Design a small clamp that pushes a profile rail sideways against a ground shoulder and holds it there. The same part also pushes two bearing blocks against a shoulder on the carriage. There are twenty on each track, 1,600 a year.

Take the seat plane between the guide and its support as datum.
- The guide's flat side lies 1 mm back from the support's edge. On the rail it is flat for 7 mm above the seat.
- The support's edge is flat and at least 15 mm deep. An M5 thread in it lies 6 mm from the seat plane.
- Bearing blocks run over the rail with their underside 6 mm above the seat, and overhang the clamp.
- On the rail, the beam's top lies 15 mm below the seat.
- Wanted: about 2 kN of push from each clamp.
- Oil, dust and some spatter.

The passing blocks decide the height: the clamp ends 4 mm above the seat and leaves them 2 mm. It reaches 12 mm below, so it stands 16 mm tall and clears the beam by 3.

It works as a lever. A 2 mm heel rests on the support's edge, and a 3.5 mm toe, 1 mm prouder, rests on the guide. The toe starts 0.5 mm above the seat so that it cannot catch the support. Between them the face is relieved by 1.5 mm, and only the two lands touch.

The screw is 5 mm from the heel's middle and the toe 13.25, so the toe gets 38 per cent of the screw's force. An M5 tightened to 6 kN gives 2.3 kN. Beside the 5.5 mm hole the 6.5 mm section sees about 110 MPa; C45 holds that with room to spare.

Pieces 30 mm long are sawn from flat bar, and heel, relief and toe are milled in one set-up.

The model, in build123d:

```python
"""Rail clamp. Its heel stands on the edge of the support, and its toe presses the rail or a block against the shoulder.
y runs from the heel's end toward the toe, with the seat plane at y = 12; z runs from the outer face toward the guide."""

from build123d import *

BEAM_Y = 250
PAD_T = 15
RACK_PAD_W = 85
RACK_PAD_IN = 180
RAIL_W = 28
CLAMP_L, CLAMP_H, CLAMP_T, CLAMP_Z, CLAMP_HOLE, CLAMP_RELIEF = 30, 16, 8, 3, 6, 1.5
CLAMP_TOE = RACK_PAD_IN + RACK_PAD_W - BEAM_Y - RAIL_W / 2
CLEAR = {4: 4.5, 5: 5.5, 6: 6.6, 8: 9, 10: 11, 12: 13.5, 16: 17.5}
CLAMP_LANDS = (2, PAD_T - CLAMP_Z + 0.5)  # where the heel ends and the toe begins

heel, toe = CLAMP_LANDS
with BuildPart() as p:
    with BuildSketch(Plane.YZ):
        Polygon((0, 0), (CLAMP_H, 0), (CLAMP_H, CLAMP_T + CLAMP_TOE), (toe, CLAMP_T + CLAMP_TOE), (toe, CLAMP_T - CLAMP_RELIEF),
                (heel, CLAMP_T - CLAMP_RELIEF), (heel, CLAMP_T), (0, CLAMP_T), align=None)
    extrude(amount=CLAMP_L / 2, both=True)
    with Locations((0, CLAMP_HOLE)):
        Hole(CLEAR[5] / 2)

result = p.part
```
